Two of these plates, one on each side, join the outer arm of a rock breaker to its elbow and to two cylinders. Measured from the elbow's axis, along and up, one cylinder's pin is at (−560, 220) mm and the other's at (10, 465) mm; each pushes with up to 190 kN and pulls with 136 kN, shared by the pair. The arm is a box beam 227 mm deep that begins 398 mm behind the elbow and slopes down 8.2° toward its nose; its lower edge passes 136 mm above the elbow's axis. The elbow has a plain round boss of 130 mm with no shoulder. The cylinder pins have shouldered bosses with 90 mm spigots, and flags with an M16 bolt 80 mm from each pin. It works among falling rock, and 80 are wanted a year.

Three pins and a beam that misses all of them have to be tied together in one plane, so one large plate beats several brackets. I plasma-cut it from 20 mm S355 and weld it to the beam's side.

Each pin gets a round of plate: 80 mm radius at the first cylinder, 82 at the second, 100 at the elbow. At the first, 34 mm is left on each side of the hole, so 95 kN on 2 × 34 × 20 mm is 70 MPa. Hollow curves of 40 to 140 mm join the rounds, so there are no sharp inner corners to crack.

The elbow's hole has three flats that centre its plain boss; the other two holes are 92 mm, as a shoulder sets those bosses. The bosses are bored to size after welding.

A 116 mm hole and a 270 × 90 mm slot lie along the beam's mid-height, where bending is least. They save 5 kg and give more edge to weld to the beam.

The model, in build123d:

```python
"""Dipper cheek."""

import math
from typing import NamedTuple
from build123d import *

DIPPER_LENGTH = 1950
TAIL = (-560, 220)  # on the dipper
TILT_BASE = (10, 465)  # on the dipper
PIN_PLAY = 0.08  # on the diameter, between the elbow's boss and the three flats that centre it
CUT_GAP = 2
EDGE_BREAK = 0.5  # on the cut edges of the outer plates, for hands, hoses and paint
FLAG_ARM = 80
FLAG_BOLT = 16
HINGE_BOSS = 130
PIN_BOSS_SPIGOT = 90
DIPPER_CHEEK_T = 20
NOSE_R = 85
DIPPER_TOP = (-365, 420)
COARSE = {6: 1, 8: 1.25, 10: 1.5, 12: 1.75, 16: 2, 20: 2.5, 24: 3, 30: 3.5}


def polar(origin, length, angle):
    return (origin[0] + length * math.cos(math.radians(angle)), origin[1] + length * math.sin(math.radians(angle)))


def heading(a, b):
    return math.degrees(math.atan2(b[1] - a[1], b[0] - a[0]))


def tangent(a, b):
    """The straight from circle a to circle b, each (x, y, r) and left of it; a negative r lies on the right."""
    turn = heading(a, b) - math.degrees(math.asin((b[2] - a[2]) / math.dist(a[:2], b[:2])))
    return polar(a, a[2], turn - 90), polar(b, b[2], turn - 90)


def outline(*corners):
    """A plate's outline, anticlockwise: (x, y) is a corner, (x, y, r) a round about that centre, hollow if r is negative."""
    rounds = [(*corner, 0)[:3] for corner in corners]
    sides = [tangent(a, b) for a, b in zip(rounds, rounds[1:] + rounds[:1])]
    with BuildSketch() as sketch:
        with BuildLine():
            for k, (start, end) in enumerate(sides):
                before = sides[k - 1]
                if math.dist(before[1], start) > 0.001:
                    TangentArc(before[1], start, tangent=Vector(before[1]) - Vector(before[0]))
                Line(start, end)
        make_face()
    return sketch.sketch


def section(*points):
    """Half the section of a turned piece, as (diameter, z)."""
    with BuildSketch(Plane.XZ) as sketch:
        with BuildLine():
            Polyline([(d / 2, z) for d, z in points], close=True)
        make_face()
    return sketch.sketch


class Drilled(NamedTuple):
    """A drilled hole: depth to the drill's shoulder, and its thread if it has one."""
    at: tuple
    along: tuple
    d: float
    depth: float
    thread: float = 0
    pitch: float = 0
    threaded: float = 0


class Recess(Drilled):
    """A shallow, milled hole with a flat floor."""


def tapped(at, along, thread, threaded, pitch=None, depth=None):
    pitch = pitch or COARSE[thread]
    return Drilled(at, along, round(thread - pitch, 1), depth or threaded + 3 * pitch, thread, pitch, threaded)


def through(points, thickness, d=None, thread=None):
    """Holes down through a plate."""
    if thread:
        return [tapped((x, y, thickness), (0, 0, -1), thread, thickness + 2 * COARSE[thread]) for x, y in points]
    return [Drilled((x, y, thickness), (0, 0, -1), d, thickness + 1) for x, y in points]


def drill(holes):
    """Takes the holes out of the piece that is being built."""
    for hole in holes:
        mouth = [(hole.thread, 0), (hole.thread, hole.threaded), (hole.d, hole.threaded)] if hole.thread else [(hole.d, 0)]
        shape = section((0, 0), *mouth, (hole.d, hole.depth), (0, hole.depth + (0 if isinstance(hole, Recess) else 0.3 * hole.d)))
        revolve(Plane(hole.at, z_dir=hole.along).location * shape, Axis(hole.at, hole.along), mode=Mode.SUBTRACT)


def break_edges(plate):
    """Chamfers a plate's outline and openings on both faces."""
    chamfer(plate.faces().filter_by(Axis.Z).edges(), EDGE_BREAK)


def boss_hole(d):
    """A plasma-cut hole for a boss without a shoulder. Three flats centre the boss, and are dressed to fit it; the weld covers the gap"""
    with BuildSketch() as hole:
        Circle((d + CUT_GAP) / 2)
        RegularPolygon((d + PIN_PLAY) / 2, 3, major_radius=False, mode=Mode.INTERSECT)
    return hole.sketch


def flag_hole(pin, angle, thickness):
    """The tapped hole for the bolt of a pin's flag; both cheeks have it, so that the pin goes in from either side."""
    return through([polar(pin, FLAG_ARM, angle)], thickness, thread=FLAG_BOLT)


NOSE = (DIPPER_LENGTH, 0)
TOP_END, _ = tangent((*NOSE, NOSE_R), (*DIPPER_TOP, 0))
TOP_ANGLE = heading(DIPPER_TOP, TOP_END)
DIPPER_CHEEK_HOLES = [*flag_hole(TAIL, 20, DIPPER_CHEEK_T), *flag_hole(TILT_BASE, 190, DIPPER_CHEEK_T)]

with BuildPart() as cheek:
    with BuildSketch():
        add(outline((*TAIL, 80), (-425, 125, -60), (-215, 60, -100), (0, 0, 100), (265, 25, -60), (500, 218, 22), (150, 375, -40), (*TILT_BASE, 82),
                    (-275, 590, -140), (-400, 290, 135)))
        add(boss_hole(HINGE_BOSS), mode=Mode.SUBTRACT)
        with Locations(TAIL, TILT_BASE):
            Circle((PIN_BOSS_SPIGOT + CUT_GAP) / 2, mode=Mode.SUBTRACT)
        with Locations((-160, 275)):
            Circle(58, mode=Mode.SUBTRACT)
        with Locations((95, 238)):
            SlotOverall(270, 90, rotation=TOP_ANGLE, mode=Mode.SUBTRACT)
    extrude(amount=DIPPER_CHEEK_T)
    break_edges(cheek)
    drill(DIPPER_CHEEK_HOLES)

result = cheek.part
```
